- Links a slim stem under a robot's wrist to the flat arm that carries a welding torch.
- Datum: the stem's lower shoulder, 28 mm across, and its axis.
- Stem: a 13.95 mm spigot stands 7.5 mm out of the shoulder. A 4 mm dowel, 10.5 mm off the axis and square to the arm's length, stands out 4 mm.
- Arm: aluminium, 36 mm wide and 12 mm thick, lying under the part. Two M5 × 20 screws come up through it, 26 mm either side of the axis. An M8 screw through its middle pulls everything against the stem.
- Twist: up to 78 N·m if the torch is struck while the wrist's brake holds.
- The torch must return to the same angle after removal.
- Indoor welding shop.
- 4,000 a year.

Twist has to pass from two M5 screws to a small shoulder and one dowel. At 26 mm each screw joint carries 78 / 0.052 = 1.5 kN. At the stem, the M8 screw's clamping of some 17 kN holds 17 × 0.15 × 11 = 28 N·m by friction. The dowel takes the rest, 4.8 kN, so a hard blow may shear it; this is to be tested.

The disc is 8 mm thick. The M5 × 20 screws then have 8 mm of thread in the aluminium, 1.6 times their diameter, and end flush with the top. The spigot stops 0.5 mm short of the lower face, so the M8 screw clamps the disc and not the spigot.

The 14 mm bore centres it on the stem. The dowel's hole is 4.05 mm: a slip fit that brings the angle back and lets the disc come off by hand.

It is turned from 6061 bar, then drilled, tapped and reamed, which needs no special tooling at 4,000 a year. The rim is 80 mm across. Edges are chamfered 0.8 mm.

CAD program (build123d, mm):

```python
"""Stem disc. z = 0 lies 95 mm above the stem's lower shoulder, which the disc's top face meets; x runs along the arm."""

import math
from build123d import *

SLIP = 0.025
STEM_END = 95
STEM_SPIGOT_R = 7
STEM_PIN = 4
STEM_PINS = [(0, 10.5)]
STEM_DISC, DISC_SCREW_X = (40, 8), 26
ARM_TOP = STEM_END + STEM_DISC[1]
BRACKET_SCREW = 5


def cos(degrees):
    return math.cos(math.radians(degrees))


def sin(degrees):
    return math.sin(math.radians(degrees))


def polar(radius, degrees):
    return radius * cos(degrees), radius * sin(degrees)


def bolt_circle(radius, count, start=0):
    return [polar(radius, start + 360 * k / count) for k in range(count)]


def outline(points, plane=Plane.XY):
    """A sketch through corners (u, v), (u, v, chamfer) or (u, v, 0, radius)."""
    with BuildSketch(plane) as sketch:
        Polygon(*[p[:2] for p in points], align=None)
        for u, v, *edge in points:
            if any(edge):
                corner = sketch.vertices().sort_by_distance((u, v, 0))[0]
                if edge[0]:
                    chamfer(corner, edge[0])
                else:
                    fillet(corner, edge[1])
    return sketch.sketch


def ring(inside, outside, low, high, edge=0):
    return [(inside, low, edge if inside else 0), (outside, low, edge), (outside, high, edge), (inside, high, edge if inside else 0)]


DOWN = (Align.CENTER, Align.CENTER, Align.MAX)


def drill(places, diameter, depth):
    """Holes in the part being built, each along -z of its place."""
    with Locations(*places):
        Cylinder(diameter / 2, depth, align=DOWN, mode=Mode.SUBTRACT)


def downward(spots, z):
    return [Pos(x, y, z) for x, y in spots]


def stem_disc_section():
    return ring(STEM_SPIGOT_R, STEM_DISC[0], -ARM_TOP, -STEM_END, 0.8)


with BuildPart() as disc:
    revolve(outline(stem_disc_section(), Plane.XZ), Axis.Z)
    drill(downward(bolt_circle(DISC_SCREW_X, 2), -STEM_END), BRACKET_SCREW, STEM_DISC[1])
    drill(downward(STEM_PINS, -STEM_END), STEM_PIN + 2 * SLIP, STEM_DISC[1])

result = disc.part
```
